- A wafer robot's grip vacuum, 60 to 80 kPa, arrives by hose on a lifting plate and must go up a riser tube on the turn axis. A second hose leads to the switch that confirms the grip. This part joins the three lines.
- Datum: turn axis and the plate's upper face.
- Riser fitting: on the axis, pointing up, M5 thread 3.5 mm long.
- Both hoses have a 2.5 mm bore and run along y, the grip hose at x = -18.5 mm and the switch's at x = 13.5 mm. Each has a swivel elbow with a 3.5 mm long M5 thread along x and a 7 mm hexagon. The elbow's outlet stands 5.5 mm out from its seat.
- The plate has M3 screw holes at (-8, 7) and (3, 7) mm.
- A flexing ribbon cable sweeps round the riser from 21 mm above the plate.
- Clean air, 18 to 28 °C. Make 120 a year.

Three M5 ports have to meet on the turn axis, so I drill them into one small block, milled from 6061 bar.

The hose lines set its length. With outlets 5.5 mm out from their seats, the end faces come at x = -13 and x = 8, which makes 21 mm. The elbows set its height. Their 7 mm hexagons measure 8.1 mm over the corners, so at mid-height of a 9 mm block they turn without touching the plate.

A straight 2.5 mm passage, the same bore as the hoses, joins the two ends. The riser's port is 6 mm deep and breaks into it from above. The switch's branch thus begins at the foot of the riser, so it reads the vacuum that reaches the riser, after any loss in the grip hose.

The two M3 threads lie to one side at y = 7, where 3 mm of metal separates them from the end ports. On the other side 2.5 mm remains beside the M5 threads.

The model, in build123d:

```python
"""Vacuum block."""

import math
from build123d import *

VACUUM_BLOCK_X, VACUUM_BLOCK_Y, VACUUM_BLOCK = (-13, 8), (-5, 11), 9
VACUUM_BLOCK_SCREWS, VACUUM_BORE, VACUUM_PORT = [(-8, 7), (3, 7)], 2.5, 5
DOWN = (Align.CENTER, Align.CENTER, Align.MAX)


def polar(radius, angle):
    return radius * math.cos(math.radians(angle)), radius * math.sin(math.radians(angle))


def top(z):
    return Plane.XY.offset(z)


def radial(radius, angle, z):
    """The plane that touches a round piece and looks outward."""
    return Plane((*polar(radius, angle), z), x_dir=(0, 0, 1), z_dir=(*polar(1, angle), 0))


def holes(face, points, d, depth):
    with Locations(*[face.location * Pos(*p) for p in points]):
        Cylinder(d / 2, depth, align=DOWN, mode=Mode.SUBTRACT)


def oblong(xs, ys, radius=0, z=0):
    """A rectangle between two x and two y."""
    with BuildSketch(top(z)) as sketch:
        with Locations((sum(xs) / 2, sum(ys) / 2)):
            Rectangle(xs[1] - xs[0], ys[1] - ys[0])
        if radius:
            fillet(sketch.vertices(), radius)
    return sketch.sketch


with BuildPart() as block:
    extrude(oblong(VACUUM_BLOCK_X, VACUUM_BLOCK_Y), VACUUM_BLOCK)
    holes(top(VACUUM_BLOCK), [(0, 0)], 5, VACUUM_PORT + 1)
    for x, angle in zip(VACUUM_BLOCK_X, (180, 0)):
        end = radial(abs(x), angle, VACUUM_BLOCK / 2)
        holes(end, [(0, 0)], VACUUM_BORE, abs(x))
        holes(end, [(0, 0)], 5, VACUUM_PORT)
    holes(top(VACUUM_BLOCK), VACUUM_BLOCK_SCREWS, 3, VACUUM_BLOCK)

result = block.part
```
